Water inside a hollow insulating rod would carry current to the user's hand. Both ends of the bore need a seal.
- The bore is 24 mm, in a sawn glass-epoxy tube whose inside is not machined.
- One seal sits at the lower end and must not stand out of it.
- The other sits deeper than 66 mm below the upper end, under a bonded metal spigot. It is pushed in from that end before the spigot goes in.
- The same piece should serve both places, at most 20 mm long.
- It is never removed. There is no load beyond its own fit.
- Outdoor use for years, in rain.
- Quantity: 30,000 a year.

An unmachined bore needs a seal that gives, so the plug is compression-moulded EPDM. The body is 23.9 mm across and 12 mm long, and slides in. Two round ribs, 4 mm apart, stand at 25.2 mm. Each is squeezed by 0.6 mm a side, grips the wall and keeps a band of glue between itself and its neighbour.

The plug is hollow from one end, with a wall and floor of about 3 mm. That keeps the rubber even for curing and lets the ribs yield as they enter. The closed end has a 1 mm radius and goes in first at either end of the tube.

The mould parts at the open end, so no flash line crosses the ribs that do the sealing.

The part in build123d (millimetres):

```python
"""Bore plug."""

from build123d import *

POLE_D = 30
POLE_WALL = 3
GLUE = 0.1
POLE_BORE = POLE_D - 2 * POLE_WALL
PLUG_L, PLUG_WALL, PLUG_R, RIB_R, RIB_TIGHT, RIB_PITCH = 12, 3, 1, 1, 0.6, 4  # the ribs grip and seal in the bore
UP = (Align.CENTER, Align.CENTER, Align.MIN)

with BuildPart() as plug:
    Cylinder((POLE_BORE - GLUE) / 2, PLUG_L, align=UP)
    fillet(plug.edges().sort_by(Axis.Z)[-1], PLUG_R)
    with Locations(*[(0, 0, (PLUG_L + side * RIB_PITCH) / 2) for side in (-1, 1)]):
        Torus(POLE_BORE / 2 + RIB_TIGHT - RIB_R, RIB_R)
    Cylinder(POLE_BORE / 2 - PLUG_WALL, PLUG_L - PLUG_WALL, align=UP, mode=Mode.SUBTRACT)

result = plug.part
```
